Two round openings at a robot's shoulder, one on the turret and one on the upper arm, need closing over live wiring. The same cover should serve both.

- Seat: a flat machined ring, at least 143 mm across outside and 116 mm inside.
- Fastening points in the seat: three M3 threads, evenly spaced on a 128 mm circle.
- The cover must not overhang the seat.
- One of the two carries a self-adhesive hose clip, 19 mm square, on its outer face.
- Loads: handling and knocks only. Dry indoor use, near 200 V motor leads.
- The cover comes off for service.
- Quantity: 2,000 a year.

A flame-retardant plastic suits a cover over motor leads, and 2,000 a year pays for a mould, so it is injection moulded in ABS V0, coloured through.

It is a shallow cap, 141 mm across and 5 mm high, which stays at least 1 mm inside the seat's edge. The face is 3 mm thick and the rim 2.5 mm. The rim leans in by 0.3 mm over its height to leave the mould.

At each screw a boss reaches down to the seat, so that tightening presses plastic on metal and does not bend the face. The head sits in a 2.5 mm recess with 2.5 mm of plastic under it. The rest of the face is flat, which gives the hose clip its bonding area.

The part in CadQuery (millimetres):

```python
"""Shoulder cover."""

import cadquery as cq

CLEARANCE = {2: 2.4, 2.5: 2.9, 3: 3.4, 4: 4.5, 5: 5.5, 6: 6.6, 8: 9, 10: 11, 12: 12.3}
SHOULDER_COVER = (141, 128)
COVER_H = 5
COVER_WALL = 3
SHELL = 2.5


def round_cover(d, pcd):
    r = d / 2
    cover = (
        cq.Workplane("XZ")
        .polyline([(0, COVER_H), (r - 0.3, COVER_H), (r, 0), (r - SHELL, 0), (r - SHELL - 0.2, COVER_H - COVER_WALL), (0, COVER_H - COVER_WALL)])
        .close()
        .revolve(360, (0, 0), (0, 1))
        .edges(cq.selectors.RadiusNthSelector(0))
        .fillet(0.8)
        .edges(">Z")
        .fillet(2)
    )
    bosses = (
        cq.Workplane("XY", origin=(0, 0, COVER_H - COVER_WALL))
        .polarArray(pcd / 2, 90, 360, 3)
        .circle(4.8)
        .extrude(COVER_WALL - COVER_H, taper=2)
    )
    recesses = (
        cq.Workplane("XY", origin=(0, 0, COVER_H))
        .polarArray(pcd / 2, 90, 360, 3)
        .circle(3.2)
        .extrude(SHELL - COVER_H, taper=2)
    )
    holes = (
        cq.Workplane("XY")
        .polarArray(pcd / 2, 90, 360, 3)
        .circle(CLEARANCE[3] / 2)
        .extrude(SHELL)
    )
    return cover.union(bosses).cut(recesses).cut(holes)


result = round_cover(*SHOULDER_COVER)
```
